When a router's gantry overruns its travel, two stops on the cross bar below the bed must catch it, one at each side and in both directions. Each stop sits on the bar's flat top, held from below by two M6 screws 30 mm apart along the travel that reach 11.5 mm above the surface. It carries a bought buffer at each end, 20 mm across and 40 mm long, with an M6 × 10 stud. The buffers' tips must lie 80 mm before and behind the bar's middle, with their axis 23 mm above it.

The bed's ribs pass 42 mm above the bar, and its side wall is 27 mm outside the stop's middle. One stop may have to take the motor's full push of 1050 N. The yearly need is 600.

The buffers set the length: 160 mm from tip to tip, less 2 × 40, leaves an 80 mm block. I mill it from 6061 flat bar, since a plain block needs only facing and tapping.

It is 25 mm wide, which leaves about 14 mm to the bed's wall, and 35 mm high, 7 mm under the ribs. The buffers' axis at 23 mm puts each whole 20 mm face against metal.

A push of 1050 N at that height tips the block with 24 N m. About its far bottom edge the screws lie 25 and 55 mm away, so the farther one sees about 360 N, little for an M6. Its threads are 14 mm deep for the 11.5 mm of screw. The buffer threads are 11 mm deep, 1 mm more than the stud.

The part in CadQuery (millimetres):

```python
"""Y stop."""

import cadquery as cq

PITCH = {3: 0.5, 4: 0.7, 5: 0.8, 6: 1, 8: 1.25, 16: 2}
BUFFER_M, BUFFER_STUD = 6, 10
Y_STOP_W, Y_STOP_L, Y_STOP_H, Y_STOP_SCREWS, Y_BUFFER_Z = 25, 80, 35, 30, 23  # its buffers meet the bed's corner bosses
SIDES = (-1, 1)


def tapped(m, depth, at):
    thread = at.circle(m / 2).extrude(depth)
    drill = at.circle((m - PITCH[m]) / 2).extrude(depth + 3 * PITCH[m])
    return thread.union(drill)


stop = cq.Workplane("XY").box(Y_STOP_W, Y_STOP_L, Y_STOP_H, centered=(True, True, False))
stop = stop.cut(tapped(6, 14, cq.Workplane("XY").rarray(1, Y_STOP_SCREWS, 1, 2)))

for side in SIDES:
    end = cq.Plane(origin=(0, side * Y_STOP_L / 2, Y_BUFFER_Z), xDir=(1, 0, 0), normal=(0, -side, 0))
    stop = stop.cut(tapped(BUFFER_M, BUFFER_STUD + 1, cq.Workplane(end)))

result = stop
```
